Needed: one a year, for the left front wheel of an indoor toy car. The part holds the wheel's stub axle and turns it to steer. Datum: where the upright kingpin crosses the axle's line; x outward, y rearward, z up, in mm.

- Kingpin: 2.5 diameter steel, in a fork whose faces lie at z −8.5 and +8.
- Stub axle: 5 mm shank along x, from −2.7 to 12.7, cross-drilled for the kingpin. The turning wheel hub starts at x 13.
- Track rod: a ball with a flat top face at z 0.5, centred at x 0, y −13. A 2.2 x 13 tapping screw comes up through it.
- Motion: ±25.5°.
- Loads: 30 N sideways at the tyre's foot, 43 below the axle; 3.9 N from the track rod.

A side knock of 30 N at 43 mm puts 1290 N·mm into the stub axle, so the part gives the shank the longest seat it can. The seat runs through the kingpin barrel out to x 12.7, 0.3 mm short of the hub. Spread over 15.4 mm of a 5 mm shank, the peak pressure is 6 x 1290 / (15.4² x 5) = 6.5 MPa, which nylon bears easily. The sleeve round it is 8.5 mm across.

The kingpin barrel is 7 mm across and 15.9 mm tall, with 0.3 mm of play at each fork face. The kingpin also passes through the axle, so no other fastener is needed to hold it.

The steering arm is a 6 mm wide block that ends in a round pad 8.5 mm deep, for the screw's thread.

The shape is printed in PA12 powder. The axle's seat is reamed to 5.05 mm and the kingpin's bore to 2.55 mm, as play there shows at the tyre.

CAD program (CadQuery, mm):

```python
"""Left knuckle. Its origin is where kingpin and stub axle cross"""

import cadquery as cq

GAP = 0.3  # running play between printed faces
BOSS_D = 6
SMALL_PILOT_D = 1.75  # for 2.2 mm tapping screws
PIVOT_RUN_D = 2.55
TYRE_D = 86
AXLE_Z = TYRE_D / 2
WHEEL_X = 70
HUB_IN = -1
KINGPIN_X = 56
STEER_ARM = 13
RACK_Z = 43.5
BALL_PAD_TOP = 52
FORK_LOW, FORK_HIGH = 34.5, 51  # inside of the fork
STUB_SEAT_D = 5.05
STUB_TAIL = 2.7
KNUCKLE_FACE = WHEEL_X + HUB_IN - GAP


def bore(body, mouth, d, length, lead=0.3):
    """Holes with a lead-in at the mouth."""
    return body.copyWorkplane(mouth).pushPoints([(0, 0)]).cskHole(d, d + 2 * lead, 90, length)


low, high, reach = FORK_LOW + GAP - AXLE_Z, FORK_HIGH - GAP - AXLE_Z, KNUCKLE_FACE - KINGPIN_X
seat = RACK_Z - AXLE_Z

kingpin_boss = cq.Workplane("XY", origin=(0, 0, low)).circle(7 / 2).extrude(high - low)
stub_boss = cq.Workplane("YZ", origin=(-STUB_TAIL, 0, 0)).circle(8.5 / 2).extrude(reach + STUB_TAIL)
arm = cq.Workplane("XY", origin=(0, -STEER_ARM, seat)).box(
    BOSS_D, STEER_ARM, high - seat, centered=(True, False, False)
)
ball_pad = (
    cq.Workplane("XY", origin=(0, -STEER_ARM, seat)).circle(BOSS_D / 2).extrude(BALL_PAD_TOP - RACK_Z)
)

knuckle = kingpin_boss.union(stub_boss).union(arm).union(ball_pad)
knuckle = bore(
    knuckle,
    cq.Workplane("YX", origin=(0, -STEER_ARM, seat)),
    SMALL_PILOT_D,
    BALL_PAD_TOP - RACK_Z,
    0.2,
)
knuckle = bore(knuckle, cq.Workplane("XY", origin=(0, 0, high)), PIVOT_RUN_D, high - low)
knuckle = bore(knuckle, cq.Workplane("YZ", origin=(reach, 0, 0)), STUB_SEAT_D, reach + 4)

result = knuckle
```
